A signal tower stands on a 34 mm pole beside a robot's cabinet, and this part holds the pole to the 2 mm side wall and brings the lamp cable indoors. Take as datum the wall's face at the pole's axis, level with the top of the pole's seat: the axis is 30 mm out, the pole's end 45 mm down, M5 wall screws sit at (47, -78), (-38, -65) and (-38, -130) mm along and up the wall, a cable gland's 22 mm hexagon nut stands 5 mm proud at (0, -75), and the lid's skirt projects 3 mm from -39 to -21. A hand may pull with 50 N at the tower's top, 332 mm above the datum; rain runs down the pole, a switch knob ends 173 mm below the datum, and five are needed a year.

Socket, cable duct, drain and screw seats meet from three directions. Milling that takes many setups, so for five a year it is printed in nylon powder.

The socket is 34.3 mm wide and 45 mm deep, and a screw hole through its outer side fixes the pole. The 50 N pull makes 16.6 N m at the mouth. Taken over some 30 mm of socket that is about 550 N, or 1 to 2 MPa on the nylon.

Below the seat a 24 mm bore turns into a 14 mm duct to the wall, with a 28 x 7 mm pocket for the gland's nut. An 8 mm channel leads down and out, so rain leaves before it can stand at the gland.

The top is cut back 4 mm to clear the lid's skirt. One leg reaches down to the lowest screw. The screw heads sit in deep 11 mm bores, on 14 mm of nylon.

The model, in build123d:

```python
"""Tower foot. Its origin is on the cabinet's wall, level with the top of the pole's socket; -x points away from the wall. Rain that enters the socket leaves by a drain below."""

from build123d import *

BEAM_TOP = 535
DECK_T = 4
DECK_TOP = BEAM_TOP + DECK_T
BOX_T = 2
MOUNT_H = 20
CABINET = (500, 500, 204)
CABINET_Z = DECK_TOP + MOUNT_H
LID_H, LID_LAP = 18, 3
LID_STOP = (9, 5.3, 2)
TOWER_X = -280
TOWER_Y = -62
POLE_D = 34
POLE_Z = (745, 965)
FOOT_W, FOOT_TOP, FOOT_SCREWS, FOOT_CABLE_Z = 53, 790, [(-15, 712), (-100, 725), (-100, 660)], 715
FOOT_SEAT = 14
GLAND_ROOM = 28
FOOT_DRAIN = 8
X, Y, Z, SUB = Vector(1, 0, 0), Vector(0, 1, 0), Vector(0, 0, 1), Mode.SUBTRACT
STANDING = (Align.CENTER, Align.CENTER, Align.MIN)


def facing(point, way):
    """The place at a point whose z axis points one way."""
    return Plane(Vector(point), z_dir=Vector(way)).location


def both(size):
    return (-size / 2, size / 2)


def outline(points, plane=Plane.XY):
    """A sketch through corners (u, v), or (u, v, radius) where they are rounded."""
    with BuildSketch(plane) as sketch:
        Polygon(*[p[:2] for p in points], align=None)
        for p in points:
            if len(p) > 2:
                fillet(sketch.vertices().sort_by_distance((p[0], p[1], 0))[0], p[2])
    return sketch.sketch


def oblong(plane, us, vs, r=0):
    with BuildSketch(plane) as sketch:
        with Locations((sum(us) / 2, sum(vs) / 2)):
            RectangleRounded(us[1] - us[0], vs[1] - vs[0], r) if r else Rectangle(us[1] - us[0], vs[1] - vs[0])
    return sketch.sketch


def across(axis, at):
    """The sketch plane square to an axis: (y, z) for X, (x, z) for Y, (x, y) for Z."""
    return Plane.YZ.offset(at) if axis == X else Plane.XZ.offset(-at) if axis == Y else Plane.XY.offset(at)


def prism(points, axis, span, mode=Mode.ADD):
    extrude(outline(points, across(axis, span[0])), amount=span[1] - span[0], dir=axis, mode=mode)


def block(xs, ys, zs, r=0, axis=Z, mode=Mode.ADD):
    """A block whose edges along one axis are rounded."""
    us, vs, span = (ys, zs, xs) if axis == X else (xs, zs, ys) if axis == Y else (xs, ys, zs)
    extrude(oblong(across(axis, span[0]), us, vs, r), amount=span[1] - span[0], dir=axis, mode=mode)


def rods(starts, way, d, length, mode=Mode.ADD):
    with Locations(*[facing(p, way) for p in starts]):
        Cylinder(d / 2, length, align=STANDING, mode=mode)


def bores(starts, way, d, depth):
    rods(starts, way, d, depth, SUB)


def lid_top(size):
    return size[2] + 2 * BOX_T + LID_STOP[2]


at = lambda points: [(y - TOWER_Y, z - FOOT_TOP, *r) for y, z, *r in points]
wall, axis, seat = -LID_LAP - 1, TOWER_X + CABINET[0] / 2, POLE_Z[0] - FOOT_TOP
with BuildPart() as foot:
    prism(at([(-88, FOOT_TOP, 5), (-116, 762, 10), (-116, 636, 5), (-52, 636, 5), (-52, 648, 3), (-84, 654, 6), (-84, 690, 8), (-20, 684, 10), (16, 700, 12), (-34, FOOT_TOP, 5)]), X, (-FOOT_W, 0))
    chamfer(foot.faces().sort_by(Axis.X)[0].edges(), 2)
    block((wall, 0), both(300), (CABINET_Z + lid_top(CABINET) - LID_H - 4 - FOOT_TOP, 0), mode=SUB)
    bores([(axis, 0, 0)], -Z, POLE_D + 0.3, -seat)
    bores([(axis, 0, seat)], -Z, 24, POLE_Z[0] - FOOT_CABLE_Z + 8)
    bores([(0, 0, FOOT_CABLE_Z - FOOT_TOP)], -X, 14, -axis)
    bores([(0, 0, FOOT_CABLE_Z - FOOT_TOP)], -X, GLAND_ROOM, 7)
    block((axis - FOOT_DRAIN / 2, 0), both(FOOT_DRAIN), (FOOT_CABLE_Z - FOOT_TOP - 35, FOOT_CABLE_Z - FOOT_TOP), mode=SUB)
    bores([(-FOOT_W, 0, seat / 2)], X, 5.5, 12)
    bores([(0, y, z) for y, z in at(FOOT_SCREWS)], -X, 5.5, FOOT_W)
    bores([(-FOOT_W, y, z) for y, z in at(FOOT_SCREWS)], X, 11, FOOT_W - FOOT_SEAT)

result = foot.part
```
